- Standing shell round the reducer in the two largest joints of a robot arm; 800 a year.
- Datum: the arm casting's mouth is z = 0, z runs inward.
- Casting: recess Ø144.4 down to a seat at z 24.5, then a centring bore Ø127 to z 44. Twelve M5 screws come from the front on Ø135, at 22.5° steps without 0, 90, 180 and 270°.
- Front cover: rests at z 9.5 and is held by four M5 screws at those four angles. Its spigot reaches 1 mm in.
- Bearing: outside Ø120, 16 wide, front face at z 10.5, with a 0.3 mm shim behind.
- Turning gear ring: Ø110, z 37.5 to 51.5.
- Torque sensor: rim against z 75.5, spigot Ø111.95, twelve M4 screws on Ø119.5, the first at 15°, each tightened to about 6 kN.
- Passes 392 N m at the motor's peak, and up to 515 N m in a brake stop, from sensor to casting. Holds the gear's grease.

Everything here is round and on one axis, so the housing is turned from 6061-T6 and then drilled. A Ø144 flange, 15 mm thick, lies on the casting's seat; twelve of its holes let the mounting screws pass and four are threaded for the cover.

The bearing seat is 17.3 mm deep: 16 for the ring, 0.3 for the shim and 1 for the cover's spigot. Behind it the bore drops to Ø112. That leaves a 4 mm shoulder for the shim, 1 mm of air round the gear ring and a fit for the sensor's spigot.

The tail is Ø126.95, so its wall is 7.5 mm. The M4 threads sit in the middle of it with 1.7 mm of metal on either side, and are 10 mm deep. Twelve screws at 6 kN hold 12 × 6 kN × 0.12 × 59.75 mm = 516 N m by friction, well above the 392 N m peak but only just enough for a brake stop.

The part in CadQuery (millimetres):

```python
"""Gear housing 32."""

import math
import cadquery as cq

PITCH = {2.5: 0.45, 3: 0.5, 4: 0.7, 5: 0.8, 6: 1, 8: 1.25}
CLEAR = {2.5: 2.9, 3: 3.4, 4: 4.5, 5: 5.5, 6: 6.6, 8: 9}
PLAY = 0.05
LEAD_IN = 0.4
SHIM = 0.3  # behind the crossed roller bearing's outer ring; it is picked from 0.2 to 0.45, so that the seated cap nips the ring by 0 to 0.025

# Screw circles are (thread, circle, count)
roller = (80, 120, 16)
cap = 9
outer = 144
flange = 15
mount = (5, 135, 16)
tail = 127
bore = 112
hub = 11
cup = 38
rear_screws = (4, 119.5, 12)

# the heights of its faces from the arm casting's mouth, inward
z_cap = 0.5
z_gear = z_cap + cap
z_roller = z_gear + 1
z_shoulder = z_roller + roller[2]
z_spline = z_shoulder + hub
z_sensor = z_spline + cup


def polar(r, a):
    return r * math.cos(math.radians(a)), r * math.sin(math.radians(a))


def spaced(count):
    return [360 * k / count for k in range(count)]


def circle(d, angles):
    return [polar(d / 2, a) for a in angles]


def mount_angles(own=False):
    """Four screws of the circle hold the bearing cap; the others go on into the casting."""
    return [a for k, a in enumerate(spaced(mount[2])) if (k % (mount[2] // 4) == 0) == own]


front = cq.Workplane("XY", origin=(0, 0, z_gear))
rear = cq.Workplane("XY", origin=(0, 0, z_sensor))

housing = (
    front.circle(outer / 2).extrude(flange)
    .faces(">Z").edges().chamfer(LEAD_IN)
    .union(front.circle((tail - PLAY) / 2).extrude(z_sensor - z_gear))
    .cut(front.circle(bore / 2).extrude(z_sensor - z_gear))
    .cut(front.circle(roller[1] / 2).extrude(z_shoulder + SHIM - z_gear))
    .faces("<Z or >Z").edges().chamfer(LEAD_IN)
)

m, d, _ = mount
housing = (
    housing.copyWorkplane(front)
    .pushPoints(circle(d, mount_angles())).circle(CLEAR[m] / 2).cutThruAll()
    .copyWorkplane(front)
    .pushPoints(circle(d, mount_angles(True))).circle(m / 2).cutThruAll()
)

m, d, count = rear_screws
result = (
    housing.copyWorkplane(rear)
    .polarArray(d / 2, 180 / count, 360, count).circle(m / 2).cutBlind(-10)
    .copyWorkplane(rear)
    .polarArray(d / 2, 180 / count, 360, count).circle((m - PITCH[m]) / 2).cutBlind(-10 - 3 * PITCH[m])
)
```
